Background: a router table has two long side beams. At each end of the table a cross member joins the legs, carries the side beams and supports the end of the bed.

Datum: the table's centreline and the underside of the bed.
- Side beams: 38.1 mm wide, inner faces 787.4 mm out, standing at datum height. Each puts up to 1,000 N on the member.
- Leg bolts, M12: 759.4 mm out, 48 and 100 mm down. Corner plates add one M12 at 465 mm out, 48 mm down. All pass through one upright face.
- Bed bolts, M8: on the centreline and 540 mm either side, 54 mm inward from that upright face.
- Bed load: 1,500 N at mid-span.
- Number needed: 600 a year.

One piece has to be a beam, a bed support and a shelf for the sides. A folded channel in 5 mm steel does all three: a 127 mm web for the frame bolts, a 76 mm top flange for the bed, and a 40 mm lip below. It is laser-cut, bent twice and powder-coated.

Between the leg bolts the bed load gives 1500 x 1519 / 4 = 570 N m, about 16 MPa.

The top runs on to 825.5 mm each side, flush with the outside of the side beams, and so forms their ledges. Below the ledge the web stops at 785 mm. It is 60 mm deep at the root and tapers to 25 mm, as the moment falls toward the tip. With 1,000 N acting 21 mm out, the web alone sees 7 MPa at the root. The sides can therefore be laid in place before they are bolted. Frame holes are 13 mm, bed holes 9.5 mm.

The part in build123d (millimetres):

```python
"""Upper member."""

from functools import cache
from build123d import *

UP, DOWN, RIGHT, LEFT, BACK, FRONT = (Vector(v) for v in ((0, 0, 1), (0, 0, -1), (1, 0, 0), (-1, 0, 0), (0, 1, 0), (0, -1, 0)))
BOTH = (-1, 1)
THIN, LIGHT, HEAVY, PLATE = 2, 3, 5, 6
BEND_R = {THIN: 2, LIGHT: 3, HEAVY: 5, PLATE: 8}
CLEAR = {3: 3.4, 4: 4.5, 5: 5.5, 6: 6.6, 8: 9, 10: 11, 12: 13}
CELL = 38.1
DECK_Z = 850
SIDE_X = 787.4
SIDE_OUT = SIDE_X + CELL
LEG_HOLE_IN = 28
MEMBER_L = 1570
MEMBER_H = 127
MEMBER_TOP = 76
MEMBER_LIP = 40
LEDGE_ROOT, LEDGE_TIP = 60, 25
UPPER_BOLT_Z = (802, 750)
GUSSET_BOLT_X = 465
FRAME_BOLT_X = SIDE_X - LEG_HOLE_IN
BED_BOLT_X, BED_BOLT_IN, BED_HOLE = (-540, 0, 540), 54, 9.5


def at(origin, z_dir=UP, x_dir=None):
    return Plane(origin=origin, x_dir=x_dir, z_dir=z_dir).location


def spots(z_dir, *points):
    return Locations(*[at(p, z_dir) for p in points])


def outline(plane, *points):
    with BuildSketch(plane) as sketch:
        with BuildLine():
            Polyline(*points, close=True)
        make_face()
    return sketch.sketch


def folded(plane, t, *points):
    """The section of a bent sheet. The points are the corners of one face, with the metal on their left."""
    face = [Vector(p) for p in points]
    ways = [(b - a).normalized() for a, b in zip(face, face[1:])]
    lefts = [Vector(-w.Y, w.X) for w in ways]
    other = [p + (m + n) * (t / (1 + m.dot(n))) for p, m, n in zip(face, [lefts[0], *lefts], [*lefts, lefts[-1]])]
    with BuildSketch(plane) as sketch:
        Polygon(*face, *reversed(other), align=None)
        for p, q, before, after in zip(face[1:], other[1:], ways, ways[1:]):
            inner, outer = (q, p) if before.cross(after).Z > 0 else (p, q)
            fillet(sketch.vertices().sort_by_distance(inner)[0], BEND_R[t])
            fillet(sketch.vertices().sort_by_distance(outer)[0], BEND_R[t] + t)
    return sketch.sketch


@cache
def make_upper_member():
    """A channel that opens toward +y; the top of its web is the origin. Its ends are the ledges that the sides rest on."""
    with BuildPart() as part:
        extrude(folded(Plane.YZ, HEAVY, (MEMBER_TOP, 0), (0, 0), (0, -MEMBER_H), (MEMBER_LIP, -MEMBER_H)), SIDE_OUT, both=True)
        for s in BOTH:
            corner = outline(Plane.XZ, (s * MEMBER_L / 2, -MEMBER_H), (s * MEMBER_L / 2, -LEDGE_ROOT), (s * SIDE_OUT, -LEDGE_TIP), (s * SIDE_OUT, -MEMBER_H))
            extrude(corner, MEMBER_TOP, both=True, mode=Mode.SUBTRACT)
        holes = [(FRAME_BOLT_X, z) for z in UPPER_BOLT_Z] + [(GUSSET_BOLT_X, UPPER_BOLT_Z[0])]
        with spots(FRONT, *[(s * x, 0, z - DECK_Z) for s in BOTH for x, z in holes]):
            Hole(CLEAR[12] / 2, HEAVY)
        with Locations(*[(x, BED_BOLT_IN) for x in BED_BOLT_X]):
            Hole(BED_HOLE / 2, HEAVY)
    return part.part


result = make_upper_member()
```
